In a quick-acting switch the handle compresses a spring through a rocking part. Past dead centre the spring throws that part on, and it carries the contacts' rotor with it. Angles are for OFF, seen from above, anticlockwise from the line between the pivot and the spring's fixed guide.

- Pivot: a fixed 10 mm pin. Travel is 100 degrees anticlockwise, with dead centre at 55.
- Three 8 mm pins are to be fixed in the part. Above it, the handle's crank pushes one at 26 mm radius, 220 degrees, and the spring's rod hangs on one at 45 mm, -55 degrees. Below it, one at 40 mm, 21 degrees, drives the rotor's arm.
- The space between the rotor's arm and the crank is 3.4 mm high. The crank's stop, a fixed 10 mm post at 42.5 mm radius, 178 degrees, stands through it.
- Loads: the spring pushes with 480 N at dead centre; the crank with up to 17 N m / 26 mm = 650 N.
- It is thrown at every switching and must not wear loose. Greased. 2,000 a year.

Only 3.4 mm is free between the neighbours, so the cam is a flat 3 mm plate with about 0.2 mm of air on each side. Nothing may stand out behind a pin. The three rivet holes are therefore countersunk, and the tails are upset flush: two on the lower face, one on the upper.

The crank's pin fits within a disc of 35 mm radius. The other two sit further out, on lobes 22 mm wide that leave 11 mm of plate round each centre. A full disc would need a radius of 56 mm. It would run into the crank's stop, whose near side is 37.5 mm from the pivot, and the spring would have to throw that extra mass each time.

The cam turns by a 10.3 mm hole on the 10 mm pivot. At dead centre the spring presses there with 480 N / (10 x 3 mm) = 16 MPa, and then the cam is thrown. To keep the hole from wearing, the S355 is case hardened to 55 HRC, 0.3 mm deep.

The blank is laser cut and countersunk before hardening. It is baked after zinc plating, because plating can make hardened steel brittle.

CAD program (OpenSCAD, mm):

```openscad
// Cam. Carries three pins: the crank's, the spring rod's and the rotor arm's. Opening, it meets the arm 17 degrees past dead centre.

$fn = 96;
eps = 0.01;

PLATE = 3;
PIN = 8;
POST_HOLE = 10.3;

function polar(r, angle) = [r * cos(angle), r * sin(angle)];

CAM_THROW = 100;
ROTOR_THROW = 38;
DEAD_CENTRE = 55;
ROTOR_PLAY = CAM_THROW - ROTOR_THROW;
CAM_R = 35;
DRIVE_R = 26;
DRIVE_TURN = 220;
ARM_R = 40;
DRIVE_PIN = polar(DRIVE_R, DRIVE_TURN);
ARM_PIN = polar(ARM_R, 90 - ROTOR_THROW - ROTOR_PLAY / 2);
STUD_R = 45;
STUD = polar(STUD_R, -DEAD_CENTRE);
TAIL_STEP = 1.9;

module bore(points, d, z0, z1) {
    for (p = points)
        translate([p.x, p.y, z0 - eps])
            cylinder(d = d, h = z1 - z0 + 2 * eps);
}

// Countersunk at the face z, so that the tails are upset flush.
module rivet_holes(points, z, d = PIN) {
    r = (d - TAIL_STEP) / 2;
    bore(points, 2 * r, 0, PLATE);
    for (p = points)
        translate([p.x, p.y, z])
            mirror([0, 0, z > 0 ? 1 : 0])
                translate([0, 0, -eps])
                    cylinder(r1 = r + 1 + eps, r2 = r, h = 1 + eps);
}

difference() {
    linear_extrude(PLATE) {
        circle(CAM_R);
        for (p = [STUD, ARM_PIN])
            hull() {
                circle(d = 22);
                translate(p) circle(d = 22);
            }
    }
    bore([[0, 0]], POST_HOLE, 0, PLATE);
    rivet_holes([STUD, DRIVE_PIN], 0);
    rivet_holes([ARM_PIN], PLATE);
}
```
